- Aims 14 sonars through a robot's skin and carries light electronics above two warm computers.
- Datum: robot axis; x left, y rear; heights from the shelf below.
- Sonar axes at height 163, each 43 mm unit in a snap ring for a 42 mm hole in 2 mm sheet, 22 mm behind these skin points (x, y, heading from ahead), mirrored to −x: (55, −207, 8°), (142, −180, 26°), (204, −129, 61°), (220, −42, 87°), (211, 186, 124°), (141, 245, 154°), (50, 265, 173°).
- Pillar tops at height 128, M6: (±180, −15), (±180, 105). Computers end at height 120.
- Posts 30 mm square pass at (±150, −60) and (±150, 150).
- Boards: 170 × 100 at (0, −102); 110 × 70 at (−70, 10). Modules: 90 × 56 at (−60, 150); 130 × 80 at (60, 150).
- Cables pass at (±172, 45) and (0, 210).
- Load about 1 kg. Ten a year.

Fourteen separate brackets would mean fourteen aims to set. Instead one 2 mm sheet carries them all: the laser cuts the outline, and a tab is bent up square to each sonar's heading. The aim then comes from the blank. 5052-H32 takes these bends at a 2 mm inside radius, and 2 mm is also what the snap rings grip.

Each tab is 52 mm wide round its 42 mm hole, which leaves 5 mm on each side. The hole's centre stands 35 mm above the sheet's underside, so the sheet rests directly on the pillars and stays 8 mm above the computers.

The posts pass through 33 mm square openings. Six slots of 56 × 14 mm let warm air rise on the left side, where no board lies over them. Holes for pressed-in standoffs and nuts hold the boards and modules, so nobody has to reach underneath. Black anodising keeps the tabs dark behind the ports.

The part in CadQuery (millimetres):

```python
"""Sonar deck. Heights here count from the floor; the top of the shelf, the brief's datum, lies at 544."""

import math
import cadquery as cq

PORT, SONAR_RISE, TAB_W, CARRIER_T = 42, 35, 52, 2
HIGH_SONAR_Z = 707
HIGH_SETBACK = 22
HIGH_SONARS = [(55, -207, 8), (142, -180, 26), (204, -129, 61), (220, -42, 87), (211, 186, 124),
               (141, 245, 154), (50, 265, 173)]
POST_W = 30
SONAR_DECK_Z = HIGH_SONAR_Z - SONAR_RISE
HIGH_POSTS = [(150, -60), (150, 150)]
PILLARS = [(180, -15), (180, 105)]
SHELF_WAY = (172, 45)
REAR_WAY = (0, 210)
WAY_D = 32
AUDIO = (90, 56, 26)
RADIO = (130, 80, 30)
SONAR_BOARD_AT, NECK_BOARD_AT, AUDIO_AT, RADIO_AT = (0, -102), (-70, 10), (-60, 150), (60, 150)
CLINCH_D = 4.2
CLINCH_NUT_D = 5.4
SONAR_BOARD = (170, 100)
NECK_BOARD = (110, 70)
CLEAR = {2: 2.4, 3: 3.4, 4: 4.5, 5: 5.5, 6: 6.6, 8: 9}


def both(points):
    return [(side * x, y) for side in (1, -1) for x, y in points]


def grid(across, along, x=0, y=0):
    return [(x + i * across / 2, y + k * along / 2) for i in (-1, 1) for k in (-1, 1)]


def polar(r, degrees):
    return r * math.cos(math.radians(degrees)), r * math.sin(math.radians(degrees))


def station(x, y, heading, z, setback=0):
    """The place of a sonar, setback behind its port; its z looks out."""
    port = cq.Plane(origin=(x, y, z), xDir=(*polar(1, heading), 0), normal=(*polar(1, heading - 90), 0))
    return cq.Location(port) * cq.Location((0, 0, -setback))


def all_round(half):
    """A row of sonars from its right end, round the front, to its left end."""
    return [(-x, y, -heading) for x, y, heading in half[::-1] if x] + half


def board_holes(size, x=0, y=0):
    """In the corners; a long board has two more in the middle."""
    return grid(size[0] - 8, size[1] - 8, x, y) + [(x, y + s * (size[1] / 2 - 4)) for s in (-1, 1)] * (size[0] > 150)


def ears(size, x=0, y=0):
    """The two M4 holes of a bought module."""
    return [(x + s * (size[0] / 2 - 5), y) for s in (-1, 1)]


def sonar_tab(foot=8):
    """A tab that holds one sonar, about the sonar's axis; its foot runs back so far."""
    t = CARRIER_T
    return (
        cq.Workplane("YZ")
        .moveTo(TAB_W / 2, 0)
        .lineTo(2 * t - SONAR_RISE, 0)
        .tangentArcPoint((-2 * t, -2 * t))
        .lineTo(-SONAR_RISE, -foot)
        .lineTo(t - SONAR_RISE, -foot)
        .lineTo(t - SONAR_RISE, -2 * t)
        .tangentArcPoint((t, t))
        .lineTo(TAB_W / 2, -t)
        .close()
        .extrude(TAB_W / 2, both=True)
        .edges("|Z and >Y").fillet(20)
        .copyWorkplane(cq.Workplane("XY"))
        .circle(PORT / 2).cutBlind(-t)
    )


def tab_roots(places):
    return [(p * cq.Location((s * TAB_W / 2, 0, -8))).toTuple()[0][:2] for p in places for s in (-1, 1)]


def high_sonar_places():
    return [station(*s, HIGH_SONAR_Z, HIGH_SETBACK) for s in all_round(HIGH_SONARS)]


places, tab = high_sonar_places(), sonar_tab()
posts = (
    cq.Workplane("XY", origin=(0, 0, SONAR_DECK_Z))
    .pushPoints(both(HIGH_POSTS))
    .rect(POST_W + 3, POST_W + 3)
    .extrude(CARRIER_T)
    .edges("|Z").fillet(2)
)
deck = (
    cq.Workplane("XY", origin=(0, 0, SONAR_DECK_Z))
    .polyline(tab_roots(places)).close()
    .extrude(CARRIER_T)
    .cut(posts)
    .pushPoints(both([SHELF_WAY]) + [REAR_WAY])
    .circle(WAY_D / 2).cutBlind(CARRIER_T)
    .pushPoints([(x, y) for x in (30, 60, 90) for y in (-10, 60)])  # air from the computers
    .slot2D(56, 14, 90).cutBlind(CARRIER_T)
)
for p in places:
    deck = deck.union(cq.Workplane(obj=tab.val().moved(p)))
deck = (
    cq.Workplane("XY", origin=(0, 0, SONAR_DECK_Z))
    .add(deck.val())
    .pushPoints(both(PILLARS))
    .circle(CLEAR[6] / 2).cutBlind(CARRIER_T)
    .pushPoints(board_holes(SONAR_BOARD, *SONAR_BOARD_AT) + board_holes(NECK_BOARD, *NECK_BOARD_AT))
    .circle(CLINCH_D / 2).cutBlind(CARRIER_T)
    .pushPoints(ears(AUDIO, *AUDIO_AT) + ears(RADIO, *RADIO_AT))
    .circle(CLINCH_NUT_D / 2).cutBlind(CARRIER_T)
)

result = deck
```
